A drone's status light must be readable by someone standing in front of it on the ground. Design its support at the front edge of the deck, a flat 2 mm plate.

The datum is the middle of that edge, on the deck's underside. The edge is straight for 46 mm either way. Under the deck you have 11 mm of depth behind the edge, and 45 mm to either side, before screw heads begin. The deck has one free 3.2 mm hole there, 8 mm behind the datum, and a slot of 17 x 2.5 mm 27 mm to either side. I don't want new holes.

The light is a 26 x 26 x 8 mm box of 13 g with a flat back. It should sit with its centre 30 mm to the right, just in front of the edge, facing 45 degrees up and forward. It sees vibration, rain and spray mist. 200 a year.

A single screw would let the support turn, and there are only 13 g to hold, so I use tape, both under the deck and behind the light. The support then becomes one strip of sheet with a single bend.

I cut it from 1 mm 5052-H32, which bends without cracking at an inside radius of 2 mm. The foot goes 10 mm under the deck and is 57 mm wide. That gives over 500 mm² of tape around the deck's hole and slot, and stays just clear of the screw heads behind and to the right.

The bend starts at the deck's edge and turns the flap 45 degrees down, so its upper face looks up and forward. On the right the flap is 30 mm long: the light starts 2 mm past the bend and ends 2 mm before the tip. The left part runs on to 38 mm. The outer corners are rounded 2 mm, because hands pass here.

The part in OpenSCAD (millimetres):

```openscad
// Light tab. Its foot is taped under the deck's front edge; the bend starts at y = 0.

$fn = 96;

TAB_X = [-13, 44];
TAB_T = 1;
TAB_FOOT = 10;
TAB_L = [38, 30];
TAB_BEND = 45;
TAB_R = 2;
TAB_STEP = 14;
TAB_CORNER = 2;

eps = 0.01;

module tab_slope() {
    translate([0, 0, -TAB_T - TAB_R])
        rotate([TAB_BEND, 0, 0])
            translate([0, 0, TAB_T + TAB_R])
                children();
}

function bend_point(r, a) = [r * cos(a), r * sin(a) - TAB_T - TAB_R];

// Foot and bend, with a short straight lap into the flap
module foot_profile() {
    steps = ceil($fn * TAB_BEND / 360);
    outer = [for (i = [0 : steps]) bend_point(TAB_R + TAB_T, 90 + TAB_BEND * i / steps)];
    inner = [for (i = [steps : -1 : 0]) bend_point(TAB_R, 90 + TAB_BEND * i / steps)];
    lap = -eps * [cos(TAB_BEND), sin(TAB_BEND)];

    polygon(concat(
        [[TAB_FOOT, 0]],
        outer,
        [outer[steps] + lap, inner[0] + lap],
        inner,
        [[TAB_FOOT, -TAB_T]]
    ));
}

// The corners at the bend stay sharp: the outline is rounded beyond y = 0 and cut there
module flap_profile() {
    top = 2 * TAB_CORNER;

    intersection() {
        offset(r = TAB_CORNER) offset(delta = -TAB_CORNER)
            offset(r = -TAB_CORNER) offset(delta = TAB_CORNER)
                polygon([
                    [TAB_X[0], top],
                    [TAB_X[0], -TAB_L[0]],
                    [TAB_STEP, -TAB_L[0]],
                    [TAB_STEP, -TAB_L[1]],
                    [TAB_X[1], -TAB_L[1]],
                    [TAB_X[1], top]
                ]);
        translate([TAB_X[0] - 1, -TAB_L[0] - 1])
            square([TAB_X[1] - TAB_X[0] + 2, TAB_L[0] + 1]);
    }
}

union() {
    translate([TAB_X[0], 0, 0])
        rotate([90, 0, 90])
            linear_extrude(TAB_X[1] - TAB_X[0])
                foot_profile();

    tab_slope()
        translate([0, 0, -TAB_T])
            linear_extrude(TAB_T)
                flap_profile();
}
```
